A slide stainer lowers a clamping carriage 12 mm onto its heaters. At each end, a slider on a fixed post guides the carriage and carries a pivot of its hinged top plate.

Datum: post axis, and the top of the lifting spring with the carriage up.

- Ground post, 12 mm h6.
- The spring, 16.5 mm outside, pushes up on the slider with 26 to 53 N.
- The carriage's end plate stands 10 mm to one side of the axis. Its M4 threads are 15 mm behind the axis, 20 and 110 mm up.
- The pivot is a 5 mm shoulder screw, parallel to the end plate's normal, 32 mm in front of the axis and 136 mm up. Its shoulder is 25 mm long and starts at the top plate's end, 10.2 mm to the side.
- A cam pulls the carriage down with up to 90 N, 64 mm in front of the post. The slider must not jam.
- The loaded slide tray is drawn out past the front slider. It comes to within 22 mm of the post's axis, in front of it, and reaches 119 mm up.
- At the rear slider, a sensor and its nut stand out from the end plate, 6 to 16 mm in front of the axis and 97 to 105 mm up.
- Damp, with no regular greasing.
- Two in each of three assemblies: 2,400 a year.

The off-centre pull is the problem: 90 N at 64 mm tries to tip the slider on its post. I spread the guidance over two short bearings, at the bottom and top of a body 126 mm tall, with centres 108 mm apart. Each then takes at most 90 × 64 / 108 = 53 N. At a friction of 0.2 the two together drag with 21 N, well below the pull, so it does not jam.

Between the bearings only a 10 mm back web remains. That leaves the middle of the post clear, and the two screws to the end plate pass behind the post, in line with this web.

A nose reaches forward from the top to the pivot, which has a 5.1 mm hole. The body is 20 mm thick: 4 mm of metal on each side of the bore, and short enough for the 25 mm shoulder.

It is milled from 6061-T6, with the whole outline cut from one side. The bore is reamed to 12.10 mm, because 50 µm of hard anodising grows inward by 25 µm on each wall and closes it to the 12.05 mm drawn. The layer resists wear but is not slippery by itself, so it is sealed with PTFE. That lets it run without grease at the friction of 0.2 taken above.

The part in CadQuery (millimetres):

```python
"""Yoke. Slides on a guide post; its nose carries a pivot of the top plate.

The post's axis is at x = 0, y = 54, and the top of the spring at z = 50; the front is toward -y.
"""

import cadquery as cq

CLEAR = {2.5: 2.9, 3: 3.4, 4: 4.5, 5: 5.5, 6: 6.6, 8: 9}  # clearance holes, ISO 273
POSTS = [(84, 54), (483, 54)]
POST_D = 12
PLATE_W = 176
PLATE_HINGE = (22, 186)
YOKE_SCREWS = [(69, 70), (69, 160)]

v, (hinge_v, hinge_w) = POSTS[0][1], PLATE_HINGE

# corners (y, z, radius)
nose = [
    (v - 12, PLATE_W, 3),
    (hinge_v + 6, hinge_w + 7, 4),
    (hinge_v - 7, hinge_w + 7, 6),
    (hinge_v - 7, hinge_w - 7, 4),
    (hinge_v + 2, PLATE_W - 5, 3),
    (v - 10, PLATE_W - 5, 3),
]
corners = [
    (v - 10, 50, 2),
    (v + 20, 50, 8),
    (v + 20, PLATE_W, 4),
    *nose,
    (v - 10, 156, 2),
    (v + 10, 156, 5),
    (v + 10, 66, 5),
    (v - 10, 66, 2),
]

yoke = cq.Workplane("YZ").polyline([(y, z) for y, z, _ in corners]).close().extrude(10, both=True)
for y, z, radius in corners:
    yoke = yoke.edges(cq.selectors.NearestToPointSelector((0, y, z))).fillet(radius)

post_bore = cq.Workplane("XY", origin=(0, v, 50)).circle((POST_D + 0.05) / 2).extrude(PLATE_W - 50)
screw_holes = cq.Workplane("YZ").pushPoints(YOKE_SCREWS).circle(CLEAR[4] / 2).extrude(10, both=True)
pivot_hole = cq.Workplane("YZ").pushPoints([PLATE_HINGE]).circle(5.1 / 2).extrude(10, both=True)

result = yoke.cut(post_bore).cut(screw_holes).cut(pivot_hole)
```
